Two gold-coloured ears crown the round head of a handheld fan, and one shape should serve both sides, 400,000 a year. The datum lies 7.9 mm beside and 44.7 mm above the fan's axis, on an ear axis leaning 3 degrees outward; the rim is 45 mm in outer radius, its inside is 3.1 mm below the datum, and its two halves close on the ear from front and back. Their seat is a round hole, 6.8 mm across at the datum and narrowing by 0.4 mm per mm of depth, with a slot 4.2 mm wide and 13.3 mm fore and aft from 1.6 mm down; the ear stands 18 to 22 mm high, at most 11 mm wide, resists pulling, and takes 600 N on its tip in a fall without wedging the halves apart or passing the rim's 45 MPa yield.

The blow on the tip decides the root. A tapered peg alone would act as a wedge between the rim's halves. So a shoulder, 10.4 mm fore and aft and 6 mm across, lies on the rim and is hollowed to its curve. Outside the root it bears on 26 mm²: 600 / 26 = 23 MPa. The taper has 0.08 mm of room a side, or 0.4 mm of travel, so the shoulder lands first.

A key of 4 × 13 × 1.1 mm sits in the slot and takes a pull; glue stops rattle. Turned half round, the same ear fits the other side.

It is injection-moulded ABS, which takes plating well: copper, nickel and brass under clear lacquer. The mould parts along the ear's axis. A core pin of 2.9 mm at the root hollows it to 16 mm above the datum, to limit sink in the bulb. The ledge over the slot still needs a drop test.

The model, in FreeCAD:

```python
"""Ear."""

import math

import FreeCAD as App
import Part
from FreeCAD import Vector

GUARD_R = 45
DRAFT = 1
EAR_X, EAR_Y, EAR_LEAN, EAR_ROOT_R = 7.9, 44.7, 3, 3.3
EAR_SIDE = [(EAR_ROOT_R, 0), (4.1, 4.7), (4.7, 9.5), (4.9, 14), (4.5, 17.2), (2.9, 19.1), (0, 19.7)]  # radius, height
PEG_L, PEG_TAPER, EAR_CORE_R, EAR_CORE_TOP = 2.8, 0.2, 1.45, 16  # the ear's taper runs on through the rim, with no neck
KEY_W, KEY_L, KEY_T, GLUE_GAP = 4, 13, 1.1, 0.08  # a bar across the peg's end, under a ledge of each shell
SHOULDER_R, SHOULDER_W, SHOULDER_EDGE, SHOULDER_TOP = 5.2, 6, 0.5, 1.4  # lies on the rim ahead of and behind the root, and takes a blow on the tip
EAR_PLACE = App.Placement(Vector(EAR_X, EAR_Y, 0), App.Rotation(Vector(0, 0, 1), -EAR_LEAN)) * App.Placement(
    Vector(0, 0, 0), App.Rotation(Vector(1, 0, 0), -90)
)


def turned(points):
    """A profile of (radius, z), revolved about Z."""
    wire = Part.makePolygon([Vector(r, 0, z) for r, z in points + points[:1]])
    return Part.Face(wire).revolve(Vector(0, 0, 0), Vector(0, 0, 1), 360)


def edges_at(shape, z):
    """The edges that lie level at height z."""
    return [e for e in shape.Edges if all(abs(v.Z - z) < 1e-5 for v in e.Vertexes)]


def bar(width, taper):
    """An upright bar along Y, widest in the middle and drafted towards both ends."""
    y = KEY_L / 2
    mid = width / 2
    end = mid - y * math.tan(math.radians(taper))
    outline = [(mid, 0), (end, y), (-end, y), (-mid, 0), (-end, -y), (end, -y), (mid, 0)]
    wire = Part.makePolygon([Vector(px, py, -2 * PEG_L) for px, py in outline])
    return Part.Face(wire).extrude(Vector(0, 0, 4 * PEG_L))


key_top = KEY_T - PEG_L
key_end = key_top - KEY_L / 2 * math.tan(math.radians(0.6))
key_side = Part.makePolygon(
    [
        Vector(-KEY_W, -KEY_L / 2, -PEG_L),
        Vector(-KEY_W, KEY_L / 2, -PEG_L),
        Vector(-KEY_W, KEY_L / 2, key_end),
        Vector(-KEY_W, 0, key_top),
        Vector(-KEY_W, -KEY_L / 2, key_end),
        Vector(-KEY_W, -KEY_L / 2, -PEG_L),
    ]
)
key = Part.Face(key_side).extrude(Vector(2 * KEY_W, 0, 0)).common(bar(KEY_W, 0.6))

# narrower than the root, and hollowed to the rim's curve
shoulder_round = turned(
    [(0, -PEG_L), (SHOULDER_R, -PEG_L), (SHOULDER_R, SHOULDER_EDGE), (EAR_ROOT_R, SHOULDER_TOP), (0, SHOULDER_TOP)]
)
shoulder_round = shoulder_round.makeFillet(0.4, edges_at(shoulder_round, SHOULDER_EDGE))
rim = Part.makeCylinder(GUARD_R + GLUE_GAP / 2, KEY_L, Vector(0, 0, -KEY_L / 2))
rim.Placement = EAR_PLACE.inverse()
shoulder = bar(SHOULDER_W, DRAFT).common(shoulder_round).cut(rim)

core = turned([(0, -PEG_L), (EAR_CORE_R, -PEG_L), (EAR_CORE_R - 0.25, EAR_CORE_TOP), (0, EAR_CORE_TOP)])
core = core.makeFillet(0.8, edges_at(core, EAR_CORE_TOP))

side = Part.BSplineCurve()
side.interpolate(
    Points=[Vector(r, 0, z) for r, z in EAR_SIDE],
    InitialTangent=Vector(PEG_TAPER, 0, 1),
    FinalTangent=Vector(-1, 0, 0),
)
root = Vector(EAR_ROOT_R, 0, 0)
tip = Vector(0, 0, EAR_SIDE[-1][1])
peg_centre = Vector(0, 0, -PEG_L)
peg_edge = Vector(EAR_ROOT_R - PEG_L * PEG_TAPER, 0, -PEG_L)
profile = Part.Wire(
    [
        side.toShape(),
        Part.LineSegment(tip, peg_centre).toShape(),
        Part.LineSegment(peg_centre, peg_edge).toShape(),
        Part.LineSegment(peg_edge, root).toShape(),
    ]
)
ear = Part.Face(profile).revolve(Vector(0, 0, 0), Vector(0, 0, 1), 360)
ear = ear.fuse(key).fuse(shoulder).cut(core).removeSplitter()

result = ear
Part.show(result)
```
